This upright carries a desktop printer's lift rail; heights are from its bottom edge, x from its centre line. In front lies a 15 mm rail, from 78 to 400 up, with M3 every 40 from 110, pushed against 3 mm pins at x -9, heights 82 and 390; beside it two drive legs pass through at x ±8.5 to ±11.5, sweeping heights 121 to 315. Behind are shelves at 47, 95 and 320 (M4 at x ±24, 3 mm pins at ±17), a rib (M4 at x -27.5, heights 119, 179, 239, 299) and two sensors (M3 at x 20.5 and 27.5, heights 118 and 301.5), below is a foot (M4 at x ±9, ±27), and covers 70 apart screw M3 into both edges at 105 and 320 under a cap at 405; the overhung beam bends it sideways with 3.3 N m, the carriage's ramps twist it with about 0.25 N m, and 200 are needed yearly.

Everything that guides or drives the lift refers to this piece, so it is one flat aluminium bar, 70 x 10 x 403 mm, with its face holes and slots milled together. Strength isn't the question; straightness and twist are.

The legs need two slots, 6.4 mm wide and 210 long. They leave a centre strip of 15.6 mm, just wider than the rail, so the rail is backed over its full width. Each leg has 0.7 mm on the inside and 2.7 outside. The slots cost stiffness in twist, which the rib gives back.

The rail's two pins are pressed in, so its direction comes from the milling and not from the fitter. The shelves' pins slip through reamed holes and fix their height, while M4 screws, with heads sunk flush, pull them tight. At 10 mm thick, the M4 threads in the bottom edge have 3 mm of metal on either side.

CAD program (FreeCAD, mm):

```python
"""Spine, drawn lying on its back: y is the height from the bottom edge, the front face looks up at z = 10, and FRONT is the bottom edge.
Heights in the printer, such as SLOT_Z, count from 45 below that edge."""

import FreeCAD as App
import Part
from FreeCAD import Vector

PITCH = {2: 0.4, 2.5: 0.45, 3: 0.5, 4: 0.7, 5: 0.8, 6: 1}
CLEAR = {2: 2.4, 2.5: 2.9, 3: 3.4, 4: 4.5, 5: 5.5, 6: 6.6}
COUNTERBORE = {3: 6.5, 4: 8, 5: 10}
LEAD_IN = 0.3
PIN_D = 3
PRESS = 0.02
SLIP = 0.03
FOOT_H = 32
CHASSIS_T = 3
FLOOR_Z = FOOT_H + CHASSIS_T
MGN15C = dict(w=15, h=10, pitch=40, m=3, top=16, gap=4, wide=32, long=42, holes=(20, 25), deep=4)
SENSOR_SCREWS = [(-3.5, 8), (3.5, 8)]
COLUMN_Y = 336
COLUMN_W = 72
SHELL_T = 1
SPINE_W, SPINE_T, SPINE_FRONT, SPINE_TOP = COLUMN_W - 2 * SHELL_T, 10, 299, 448
SHELF_T = 10
SPINE_Z, SHELF_FRONT = FLOOR_Z + SHELF_T, SPINE_FRONT + SPINE_T - COLUMN_Y
SLOT_X, SLOT_W, SLOT_Z = 11, 6.4, (158, 368)
SPINE_BOLTS = (-27, -9, 9, 27)
SHELF_SCREWS = (-24, 24)
SHELF_PINS = (-17, 17)
MOTOR_SHELF_Z = 87
BEARING_SHELF_Z = 132
BEARING_SHELF_T = 16
TOP_SHELF_Z = 360
RIB, RIB_Z, RIB_SCREWS = (15, 45, 208), 150, (14, 74, 134, 194)  # stiffens the slotted length of the spine against twist
RIB_X = (RIB[0] - SPINE_W) / 2
Z_RAIL_Z = 123
Z_RAIL_FIRST = 32
Z_RAIL_HOLES = 8
Z_RAIL_PINS = [(-(MGN15C["w"] + PIN_D) / 2, z - SPINE_Z) for z in (127, 435)]  # the rail is pushed against them
Z_SENSOR_X = 24
Z_SENSORS = (171, 354.5)
SHELL_SCREWS = [(-32, 365), (31, 365), (-32, 150), (14, 140)]  # y from the column's middle, z
UP = Vector(0, 0, 1)
LEFT = Vector(-1, 0, 0)
RIGHT = Vector(1, 0, 0)
FRONT = Vector(0, -1, 0)


def level(spots, z, x=0, y=0):
    """A flat pattern about (x, y), at the height z."""
    return [(x + s[0], y + s[1], z) for s in spots]


def rail_holes(kind, first, count):
    return [first + k * kind["pitch"] for k in range(count)]


def slot(x, low, high, w, t):
    """An upright slot with round ends, from low to high overall."""
    r = w / 2
    a, b = Vector(x - r, low + r, 0), Vector(x + r, low + r, 0)
    c, d = Vector(x + r, high - r, 0), Vector(x - r, high - r, 0)
    outline = Part.Wire([
        Part.Arc(a, Vector(x, low, 0), b).toShape(),
        Part.LineSegment(b, c).toShape(),
        Part.Arc(c, Vector(x, high, 0), d).toShape(),
        Part.LineSegment(d, a).toShape(),
    ])
    return Part.Face(outline).extrude(Vector(0, 0, t))


def drill(body, spots, d, depth, face=UP):
    """Plain holes into the face that looks that way."""
    return body.cut([Part.makeCylinder(d / 2, depth, Vector(*s), face * -1) for s in spots])


def tap(body, spots, m, depth, face=UP):
    """Blind threads, drilled three pitches deeper."""
    body = drill(body, spots, m, depth, face)
    return drill(body, spots, m - PITCH[m], depth + 3 * PITCH[m], face)


def counterbore(body, spots, m, depth, face=UP):
    body = drill(body, spots, CLEAR[m], depth, face)
    return drill(body, spots, COUNTERBORE[m], m, face)


def mouth(body, spots, d, wide, face=UP):
    """A 90 degree cone at the mouth of a hole."""
    return body.cut([Part.makeCone(wide / 2, d / 2, (wide - d) / 2, Vector(*s), face * -1) for s in spots])


def seat(body, spots, d, depth, face=UP):
    """A bored or reamed seat with its lead-in."""
    body = drill(body, spots, d, depth, face)
    return mouth(body, spots, d, d + 2 * LEAD_IN, face)


SHELF_LEVELS = [z - SPINE_Z for z in (MOTOR_SHELF_Z + SHELF_T / 2, BEARING_SHELF_Z + BEARING_SHELF_T / 2, TOP_SHELF_Z + SHELF_T / 2)]
SPINE_SCREWS, SPINE_PINS = ([(x, z) for z in SHELF_LEVELS for x in pair] for pair in (SHELF_SCREWS, SHELF_PINS))
SPINE_RIB_SCREWS = [(RIB_X, RIB_Z - SPINE_Z + z) for z in RIB_SCREWS]

spine = Part.makeBox(SPINE_W, SPINE_TOP - SPINE_Z, SPINE_T, Vector(-SPINE_W / 2, 0, 0))
spine = spine.cut([slot(s * SLOT_X, SLOT_Z[0] - SPINE_Z, SLOT_Z[1] - SPINE_Z, SLOT_W, SPINE_T) for s in (-1, 1)])  # the yoke's legs run here
spine = drill(spine, [(0, Z_RAIL_Z - SPINE_Z + z, SPINE_T) for z in rail_holes(MGN15C, Z_RAIL_FIRST, Z_RAIL_HOLES)], 3, SPINE_T)
spine = drill(spine, [(Z_SENSOR_X + x, z - SPINE_Z - y, SPINE_T) for z in Z_SENSORS for x, y in SENSOR_SCREWS], 3, SPINE_T)
spine = counterbore(spine, level(SPINE_SCREWS + SPINE_RIB_SCREWS, SPINE_T), 4, SPINE_T)
spine = seat(spine, level(SPINE_PINS, SPINE_T), PIN_D + SLIP, SPINE_T)
spine = seat(spine, level(Z_RAIL_PINS, SPINE_T), PIN_D - PRESS, SPINE_T)
spine = tap(spine, [(x, 0, SPINE_T / 2) for x in SPINE_BOLTS], 4, 11.5, FRONT)
for side in (LEFT, RIGHT):
    spine = tap(spine, [(side.x * SPINE_W / 2, z - SPINE_Z, SHELF_FRONT - y) for y, z in SHELL_SCREWS[::2]], 3, 6, side)

result = spine
Part.show(result)
```
